At the top of a robot's moving lift stage, a cord turns over a sheave to raise the carriage. This part hangs the sheave from the stage's top plate, and also stops the carriage at the end of its travel. Measure from the sheave's axis.

- The sheave is 30 mm across and 8 mm wide, on a bush 8.8 mm long with an M5 bolt. Both cord runs leave downward, 13 mm in front of and behind the axis.
- The plate's underside is 18 mm above the axis, and its rear edge 5 mm in front of it. It has two M5 holes, 13 mm in front and 17 mm to either side.
- The carriage's 18 mm rubber buffer comes up from below, 30 mm in front.
- With the stage down, a cord anchor stands 27 mm below the axis.
- Each cord run pulls 490 N at most.

One a year, used indoors.

A fork, a mounting flange and a stop face are wanted in one piece, and only one is needed. Sintered PA12 makes all three without a mould or a set-up.

The fork is 18 mm wide with an 8.8 mm slot for the bush, which leaves two 4.6 mm cheeks. Two cord runs load the bolt with 980 N, or 980 / (2 × 4.6 × 5) = 21 MPa on the nylon. The slot clears the sheave by 1 mm above and 3 mm in front and behind, and is open below for the cords.

A flange 50 mm wide and 12 mm thick takes the two screws. The body runs forward to 39 mm from the axis. That gives the rubber buffer a solid face in front of the slot, and gives the screws leverage: the load tips the block about this front edge, with 980 × 39 / 26 / 2 = 735 N a screw. The underside stops 16 mm below the axis, clear of the anchor.

The part in FreeCAD (millimetres):

```python
"""Sheave block. The origin is on the sheave's axis; x runs to the rear, y up and z across. The places below are the robot's, and are moved to that axis."""

import FreeCAD as App
import Part
from FreeCAD import Vector

TUBE_W = 50
BOLT_HOLE = 5.2
SHEAVE_D = 30
SHEAVE_W = 8
SHEAVE_PLAY = 0.4
SHEAVE_ROOM = SHEAVE_W + 2 * SHEAVE_PLAY
LIFT_X = 143
BACK = LIFT_X + TUBE_W / 2
STAGE_TOP = 1245
CORD_U, TOP_SHEAVE = 77.5, (173, 1227)
SHEAVE_BLOCK = [(134, STAGE_TOP), (134, 1211), (180, 1211), (198, 1232), (198, STAGE_TOP)]
SHEAVE_BLOCK_SCREWS, SHEAVE_BLOCK_LUG = [(160, CORD_U + s * 17) for s in (-1, 1)], 12


def rounded(points, radius, start, end):
    """A polygon with rounded corners, extruded between two levels of z."""
    corners = [Vector(a, b, start) for a, b in points]
    prism = Part.Face(Part.makePolygon(corners + corners[:1])).extrude(Vector(0, 0, end - start))
    upright = [e for e in prism.Edges if abs(e.Vertexes[0].Z - e.Vertexes[-1].Z) > 1e-6]
    return prism.makeFillet(radius, upright)


def box_corners(x0, x1, y0, y1):
    return [(x0, y0), (x1, y0), (x1, y1), (x0, y1)]


x, z = TOP_SHEAVE
block = rounded([(a - x, b - z) for a, b in SHEAVE_BLOCK], 2, -9, 9)
lug = rounded(box_corners(SHEAVE_BLOCK[0][0] - x, BACK + 2 - x, STAGE_TOP - SHEAVE_BLOCK_LUG - z, STAGE_TOP - z), 2, -25, 25)
block = block.fuse(lug).removeSplitter()
block = block.cut(rounded(box_corners(-18, 18, -30, SHEAVE_D / 2 + 1), 6, -SHEAVE_ROOM / 2, SHEAVE_ROOM / 2))
block = block.cut(Part.makeCylinder((BOLT_HOLE + 0.2) / 2, 200, Vector(0, 0, -100)))
for a, u in SHEAVE_BLOCK_SCREWS:
    block = block.cut(Part.makeCylinder((BOLT_HOLE + 0.2) / 2, 200, Vector(a - x, -100, CORD_U - u), Vector(0, 1, 0)))

result = block
Part.show(result)
```
